A drone drops parcels through a floor of two leaves. This is the wider leaf, which is bolted shut and also carries the narrow one.

Datum: the hinge line, level with the leaf's upper face, at mid-length. x runs inward, y to the rear.
- Box: side wall from x 3, ends at y ±200. Walls stop 0.3 mm above the leaf.
- Hinge screws, M3: x 28, y ±106 and ±114.
- Bolt lugs at x 161, y −184 and 213, each on two M3 screws 12.4 mm apart. A support plate of 66 x 30 mm lies under each lug.
- The narrow leaf's edge is at x 175.6.
- A stiffening tube is bonded under the seam.
- The leaf falls open by 90°. A rubber strip on the wall, 3 mm thick, y 130 to 178 and 8 to 18 mm above the hinge, must end its fall.
- The hinge is 255 mm above ground; keep 50 mm clear.
- Load 100 N. 150 a year.

The leaf is a flat plate with an unusual outline, so it is routed and drilled from 3 mm phenolic sheet. The tube under the seam stiffens the free edge, and the plate only has to span from there to the hinges.

The free edge lies at x 175. Hanging open, that edge is 80 mm above ground. The lugs' support plates reach 19 mm past it, to x 194, so they hang lowest, at 61 mm, and still keep the 50 mm clear. Shut, the edge leaves 0.6 mm to the narrow leaf.

At the rear the bolt lug stands outside the box. A tongue therefore runs on to y 228, as wide as the lug's support needs on this side of the seam.

The stop is part of the plate. A heel from y 130 to 178 reaches 18 mm past the hinge line. When the leaf drops, the heel swings up flat against the rubber strip, so no separate stop is needed. Inner corners are rounded for the router.

The model, in build123d:

```python
"""Hatch. The origin is at the middle of the box, on the leaf's underside; x runs outward, to the hinge line at x 161, z 3."""

from build123d import *

Z = Vector(0, 0, 1)
BOTH = (-1, 1)


def level(points, z):
    return [(x, y, z) for x, y in points]


CLEAR = {3: 3.4, 4: 4.5, 6: 6.4, 8: 8.4}
PLATE = 3
PANEL = 1.5
BOX_W = 316
BOX_CORNER = 10
BOX_L = 400
HATCH_EAR = 3
EDGE_GAP = 0.3
HATCH_X = BOX_W / 2 + HATCH_EAR
HATCH_HINGE_Y = 110
HATCH_SEAM = -14
KNUCKLE_SCREW = (4, 28)
HEEL_YS = (130, 178)
HEEL_L = 18
STRIKE_SIZE = (66, 30)
BOLT_Y = -184
LATCH_SPAN = BOX_L - 2 * PANEL
LUG_SCREW_Y = 6.2


def outline(points, plane=Plane.XY):
    """A sketch of a polygon; a third number rounds that corner."""
    with BuildSketch(plane) as sketch:
        Polygon(*[p[:2] for p in points], align=None)
        for x, y, radius in [p for p in points if len(p) == 3]:
            fillet(sketch.vertices().sort_by_distance((x, y, 0))[0], radius)
    return sketch.sketch


def rounds(points, along, d, length, mode=Mode.ADD):
    add([Solid.make_cylinder(d / 2, length, Plane(Vector(p), z_dir=along)) for p in points], mode=mode)


def holes(points, along, d, depth):
    rounds(points, along, d, depth, Mode.SUBTRACT)


KNUCKLE_SCREWS = [(side * KNUCKLE_SCREW[0], -KNUCKLE_SCREW[1]) for side in BOTH]
LUG_SCREWS = [(0, side * LUG_SCREW_Y) for side in BOTH]
seam = HATCH_SEAM
more = [(x, BOLT_Y + shift + y) for shift in (0, LATCH_SPAN) for x, y in LUG_SCREWS]

w, l, heel, tongue = BOX_W / 2 - EDGE_GAP, BOX_L / 2, HATCH_X + HEEL_L, BOLT_Y + LATCH_SPAN + STRIKE_SIZE[1] / 2
edge = seam + STRIKE_SIZE[0] / 2 - HATCH_SEAM
plan = [(seam, -l), (w, -l, BOX_CORNER - 1), (w, HEEL_YS[0], 3), (heel, HEEL_YS[0], 3), (heel, HEEL_YS[1], 3), (w, HEEL_YS[1], 3), (w, l, BOX_CORNER - 1), (edge, l, 8), (edge, tongue, 4), (seam, tongue)]
with BuildPart() as plate:
    extrude(outline(plan), PLATE)
    holes(level([(HATCH_X + b, side * HATCH_HINGE_Y + a) for side in BOTH for a, b in KNUCKLE_SCREWS] + list(more), 0), Z, CLEAR[3], PLATE)

result = plate.part
```
